An energy meter senses its load current as a small voltage across one resistive piece in the live conductor.

Requirements:
- It joins two copper bars, each 8 mm wide and 3 mm thick, in line and with square ends 10 mm apart. Their back faces are level, and it may not stand out beyond the bars' section.
- Both joints are butt welded by electron beam.
- Resistance between the bars: 200 to 300 micro-ohms, steady from -25 °C to the heat of full load.
- Current: 80 A continuous with 2 W of heat at most, and 2,400 A for 10 ms.
- The presses take strip of one metal at a time.
- 200,000 pieces a year.

Resistance that hardly changes with heat calls for manganin; copper would drift by about 0.4% per kelvin. The width and length follow from the bars, which leaves the thickness to set the value.

At 2 mm the section is 16 mm², and 0.43 x 10 / 16 gives 269 micro-ohms. That is 21.5 mV and 1.7 W at 80 A. At the bars' full 3 mm it would be 179 micro-ohms, below the range. The fault current adds 15 J to 1.3 g of metal, about 28 K.

The piece is a plain block, 8 x 10 x 2 mm, cropped from strip. Its two weld faces are then ground square and to length, because a butt weld by electron beam needs a tight joint and the length sets the resistance. It stays bare, since plating would carry part of the current.

CAD program (CadQuery, mm):

```python
"""Shunt element."""

import cadquery as cq

BAR_W = 8
SHUNT_L, SHUNT_T = 10, 2  # 270 micro-ohms of manganin: 21.5 mV at 80 A

result = cq.Workplane("XY").box(BAR_W, SHUNT_L, SHUNT_T, centered=(True, True, False))
```
